- Carries the tilting body of a desktop microphone between two arms.
- Below: it stands for good on a steel stem with an 18 mm top. No fastener may show.
- Between the arms: the body, 70.4 mm wide over its two friction washers, which are 15 mm across.
- At each pivot, a nut stands 3.2 mm out past the washer. It is 8.5 mm round, with flats 7 mm apart that are upright when the body is.
- Outside each arm: a washer 15 mm across, whose spigot, 11.7 mm across and 1.5 mm long, turns in the arm.
- With these outer washers off, the body must come out to the rear, but only while it lies flat.
- Plugs in the body's back sweep 83 mm round the pivot, within 10 mm of the middle. The body alone is 64 mm wide below the pivots and sweeps 70 mm. Leave 10 mm more for both.
- Pivot at most 110 mm above the stem.
- Load: 50 N at the pivots, sideways or front to back.
- 50,000 a year, indoors.

One strap of S355 steel, 19.5 × 2 mm, does the whole job. A progressive die blanks and bends it; it is then projection welded to the stem and powder coated.

The pivots lie 96 mm up: 83 mm of sweep, 2 mm of strap and 11 mm of air. Across the body's 64 mm, the strap's slopes stay 81 mm from the pivots' axis, which leaves the body 11 mm too. A side push gives each arm 25 N × 96 mm = 2.4 N m at its foot, or 185 MPa in a section of 13 mm³. At 1.5 mm thick it would be about 330 MPa, too near yield. The 2 mm also keeps the 1.5 mm spigot from touching the inner washer.

Each arm has a 12 mm round for the spigot and a 7.4 mm slot to the rear edge. The nut passes the slot on its 7 mm flats, but not on its 8.5 mm round. The slot flares to about 10 mm at the edge, to guide the nut in. The strap's width leaves 3.75 mm of steel in front of the round.

The part in CadQuery (millimetres):

```python
"""Yoke."""

from math import radians, tan
import cadquery as cq

BASE_D = 110
STRAP_W, STRAP_T, YOKE_FLOOR, YOKE_SLOPE, YOKE_H, KNEE_R, ELBOW_R = 19.5, 2, 30, 36, 96, 4, 8
EAR_Y = 33.6
PIVOT_HOLE, SLOT_W, SLOT_L, SLOT_MOUTH = 12, 7.4, 6.5, 11  # the arms' keyholes open to the rear
FRICTION_T = 1.6
ARM_Y = EAR_Y + FRICTION_T + STRAP_T
ELBOW_Z = (ARM_Y - YOKE_FLOOR / 2) * tan(radians(YOKE_SLOPE))
SLOT_SIDE = [(0, SLOT_W / 2), (SLOT_L, SLOT_W / 2), (STRAP_W / 2 + 1, SLOT_MOUTH / 2)]
SLOT = [(x, -z) for x, z in SLOT_SIDE] + SLOT_SIDE[::-1]


def trough(half, knee_r, elbow_r):
    """A solid block with the yoke's outline, rounded at the knees and elbows."""
    return (
        cq.Workplane("YZ")
        .polyline([(-y, z) for y, z in half[::-1]] + half)
        .close()
        .extrude(STRAP_W, both=True)
        .edges("|X").edges(">>Z[-2]").fillet(elbow_r)
        .edges("|X").edges("<Z").fillet(knee_r)
    )


half = [(YOKE_FLOOR / 2, 0), (ARM_Y, ELBOW_Z), (ARM_Y, YOKE_H + STRAP_W)]

# the inner outline lies one strap thickness inside the outer one
inner_floor = YOKE_FLOOR / 2 - STRAP_T * tan(radians(YOKE_SLOPE / 2))
inner_arm = ARM_Y - STRAP_T
inner_elbow = STRAP_T + (inner_arm - inner_floor) * tan(radians(YOKE_SLOPE))
inner_half = [(inner_floor, STRAP_T), (inner_arm, inner_elbow), (inner_arm, YOKE_H + STRAP_W)]

strap = trough(half, KNEE_R + STRAP_T, ELBOW_R + STRAP_T).cut(trough(inner_half, KNEE_R, ELBOW_R))

# round the arms' ends
outline = (
    cq.Workplane("XZ")
    .slot2D(2 * YOKE_H + STRAP_W, STRAP_W, 90)
    .extrude(BASE_D, both=True)
)

keyhole = (
    cq.Workplane("XZ", origin=(0, 0, YOKE_H))
    .circle(PIVOT_HOLE / 2)
    .extrude(BASE_D, both=True)
    .polyline(SLOT)
    .close()
    .extrude(BASE_D, both=True)
)

result = strap.intersect(outline).cut(keyhole)
```
